A felt gearwheel idles along a rack and wipes oil onto its teeth. It needs a fixed axle that hangs from the carriage deck and also brings it the oil.

Heights are from the deck's top face.

- Above the deck: a holder plate 10 mm thick, with a 16.5 mm hole.
- The deck is 30 mm thick, with a 22.5 mm hole on the same axis.
- The felt wheel has a 15 mm bore and fills −69.5 to −97.5. It must turn freely and be replaceable from below.
- Oil arrives from above through a union with an M10 × 1 thread, 7 mm long.
- A guard's floor lies at −129.5. The guard unscrews from below.
- Side load is only the felt's light drag.
- 60 a year.

With hardly any load, the oil passage and easy felt changes decide the shape. It is a stepped round part, turned from 22 mm free-cutting bar. The bar's own diameter passes the deck's hole and serves as the shank.

At the top, an M16 thread goes through the holder, and a nut draws the shank's shoulder against the holder's underside. A relief below the thread lets the shoulder seat fully.

The shank runs down to −69.3, 0.2 mm above the felt. There it steps to a 14.9 mm pin, on which the 15 mm bore turns freely. A groove near the lower end takes a snap clip with another 0.2 mm of play, so the felt comes off downwards without loosening the axle. The guard must come off first: the felt has to drop 33 mm to clear the pin, and the guard's floor leaves it 32. The axle ends at −102.5, well above the guard.

Oil enters an M10 × 1 thread in the top, runs down a 9 mm bore and leaves through a 2 mm cross hole at the felt's mid-height.

CAD program (build123d, mm):

```python
"""Felt axle. Its origin is the shoulder under the holder. Oil runs down the bore and out into the felt."""

import math
from functools import cache
from build123d import *

PINION_L = 85
CAR_T = 30
CAR_Z = 307
CAR_TOP = CAR_Z + CAR_T
GRIND = 0.25  # off each face of the gearbox plate
RECESS_DEPTH = 2
MOUNT_T = 20 - 2 * GRIND
MOUNT_Z = CAR_TOP - RECESS_DEPTH
GEARBOX_Z = MOUNT_Z + MOUNT_T
SPIGOT_L = 30
PINION_Z = GEARBOX_Z - SPIGOT_L - PINION_L
FELT_FACE = 28
AXLE_D, AXLE_PIN_D, AXLE_THREAD_L, AXLE_TAIL, AXLE_GROOVE, AXLE_BORE_D, AXLE_TAP_L = 22, 14.9, 20, 5, (12, 1.35), 9, 10
AXLE_SHANK_L = CAR_TOP - (PINION_Z + FELT_FACE + 0.2)
AXLE_PIN_L = FELT_FACE + 0.2 + AXLE_TAIL
DRILL_POINT = 118
ON = (Align.CENTER, Align.CENTER, Align.MIN)
UNDER = (Align.CENTER, Align.CENTER, Align.MAX)


def contour(corners, plane=Plane.XY):
    """A sketch through corners (x, y) or (x, y, radius)."""
    with BuildSketch() as sketch:
        with BuildLine():
            Polyline(*[c[:2] for c in corners], close=True)
        make_face()
        for x, y, *radius in corners:
            if radius and radius[0]:
                fillet(sketch.vertices().sort_by_distance((x, y, 0))[0], radius[0])
    return plane * sketch.sketch


@cache
def drilled(d, depth, pilot_d, pilot_depth):
    """A blind hole below z = 0: a thread or reamed length in a deeper pilot that ends in the drill's point."""
    point = pilot_d / 2 / math.tan(math.radians(DRILL_POINT / 2))
    with BuildPart() as hole:
        revolve(contour([(0, 0), (d / 2, 0), (d / 2, -depth), (pilot_d / 2, -depth), (pilot_d / 2, -pilot_depth), (0, -pilot_depth - point)], Plane.XZ), Axis.Z)
    return hole.part


def facing(point, way):
    """A place whose z axis points that way."""
    return Plane(point, z_dir=way).location


AXLE_END = -AXLE_SHANK_L - AXLE_PIN_L
AXLE_CLIP_Z = AXLE_END + AXLE_TAIL - 0.2
AXLE_OIL_Z = -AXLE_SHANK_L - FELT_FACE / 2
AXLE_RELIEF, AXLE_OIL_D = (13, 5), 2

with BuildPart() as part:
    with Locations((0, 0, AXLE_RELIEF[1])):
        Cylinder(16 / 2, AXLE_THREAD_L - AXLE_RELIEF[1], align=ON)
    Cylinder(AXLE_RELIEF[0] / 2, AXLE_RELIEF[1], align=ON)
    Cylinder(AXLE_D / 2, AXLE_SHANK_L, align=UNDER)
    Cylinder(AXLE_PIN_D / 2, -AXLE_END, align=UNDER)
    chamfer(part.edges().group_by(Axis.Z)[-1], 1)
    chamfer(part.edges().group_by(Axis.Z)[0], 0.5)
    with BuildSketch(Plane.XY.offset(AXLE_CLIP_Z)):  # groove for a DIN 6799 clip
        Circle(AXLE_D / 2)
        Circle(AXLE_GROOVE[0] / 2, mode=Mode.SUBTRACT)
    extrude(amount=-AXLE_GROOVE[1], mode=Mode.SUBTRACT)
    with Locations((0, 0, AXLE_THREAD_L)):  # M10 x 1 for the oil union
        add(drilled(10, AXLE_TAP_L, AXLE_BORE_D, AXLE_THREAD_L - AXLE_OIL_Z + 2), mode=Mode.SUBTRACT)
    with Locations(facing((0, 0, AXLE_OIL_Z), (1, 0, 0))):
        Hole(AXLE_OIL_D / 2)

result = part.part
```
